- Ties together the tops of two propeller pivots on a drone's rotor, so that they don't bend outward.
- The pivots are 10 mm pins, 76 mm apart, with flat tops tapped M5.
- A wave washer round each pin, 17 mm outside, presses up against this part with 90 N.
- Each blade pulls its pin outward with 1,850 N at full speed. Assume that the whole pull could reach this part.
- It turns at up to 3,950 rpm, so it must be balanced about its middle.
- Rain and spray mist.
- Blades are changed in the field, so it comes off with a hex key.
- 1,800 a year.

This is a tie in plain tension, so a flat strip will do. I laser cut it from 4 mm 6061-T6, then tumble and anodise it.

Its width follows from the washers: 20 mm, with round ends about the pins, covers their 17 mm all round. Holes of 5.5 mm take the M5 screws, and their clearance forgives small errors in the pins' spacing.

Two slots, 20 x 9 mm, take out weight between the middle and the pins. The narrowest section is beside them, 11 x 4 = 44 mm². Even with the whole 1,850 N that means 42 MPa, while 6061-T6 yields at about 276. An 8 mm hole marks the middle. The shape is the same on both sides of it, so the bar balances as cut and can be fitted either way round.

CAD program (OpenSCAD, mm):

```openscad
// Hub bar.

$fn = 96;

M5_CLEAR = 5.5;
STUB_D = 8;
BAR_T = 4;
BAR_W = 20;
BLADE_Y = 38;

SLOT_L = 20;  // overall
SLOT_W = 9;

// Slot along y, centred, with its end arcs' centres a given distance apart
module slot(centers, width) {
    hull()
        for (y = [-centers / 2, centers / 2])
            translate([0, y]) circle(d = width);
}

linear_extrude(height = BAR_T)
    difference() {
        slot(2 * BLADE_Y, BAR_W);
        for (side = [1, -1]) {
            translate([0, side * BLADE_Y]) circle(d = M5_CLEAR);
            translate([0, side * BLADE_Y / 2]) slot(SLOT_L - SLOT_W, SLOT_W);
        }
        circle(d = STUB_D);
    }
```
